One end of a fuse tube is filled with sand and then closed by a soldered metal cap. Something must keep the two apart. Take the tube's end face as zero, with plus into the tube.

- Tube: 7 mm bore, 9.4 mm outside.
- Cap: 9.54 mm inside, its floor at -0.52, with an inside corner radius of 0.82 mm.
- Sand: grains of 0.3 to 0.6 mm, packed in the bore. None may get out.
- Solder: melted in the cap at about 230 °C. It should bond to this part and stay outside the bore.
- A brass strip, 0.1 × 0.9 mm, comes out along the axis, is folded flat over the part and is soldered there.
- The part must centre itself by hand or feeder.
- 2,000,000 a year.

The part has to wet with solder and stand its heat, so it is brass, stamped from 0.3 mm sheet.

A flat disc would slide about on the tube's end. This one is dished by 0.4 mm. The dish is 6.8 mm across at the rim and drops into the 7 mm bore, which centres it with 0.1 mm a side. The hollow on the other side gives the solder and the folded strip their room.

The rim is 9 mm across. It lies on the tube's end, and its outer edge meets the cap's rounded corner, so the solder is shut in.

The strip passes a slot 0.3 mm wide and 1.2 mm long. Beside the 0.1 mm strip at most 0.2 mm stays open, less than the finest grain. A narrower slot would hold sand too, but its punch would be thinner than the sheet.

CAD program (build123d, mm):

```python
"""End washer. Z = 0 is the rim's face towards the cap, and plus is into the tube, whose end face lies at Z = 0.3."""

from build123d import *

BORE = 7
BARRIER_D = BORE - 0.2
LINK_W = 0.9
DISC_D, DISC_T, DISH_H, SLOT_W = 9, 0.3, 0.4, 0.3  # beside its strip a slot is finer than the sand
DISH_D = BARRIER_D - 2 * DISH_H
WASHER_SLOTS = [(0, LINK_W)]


def dish_line(z):
    """Half section of a face of an end disc, with its rim at that height."""
    return [(0, z + DISH_H), (DISH_D / 2, z + DISH_H), (DISH_D / 2 + DISH_H, z), (DISC_D / 2, z)]


slots = WASHER_SLOTS

with BuildPart() as disc:
    with BuildSketch(Plane.XZ):
        Polygon(*dish_line(0), *reversed(dish_line(DISC_T)), align=None)
    revolve(axis=Axis.Z)
    with BuildSketch():
        for x, width in slots:
            with Locations((x, 0)):
                SlotCenterToCenter(width, SLOT_W, rotation=90)
    extrude(amount=DISH_H + DISC_T, mode=Mode.SUBTRACT)

result = disc.part
```
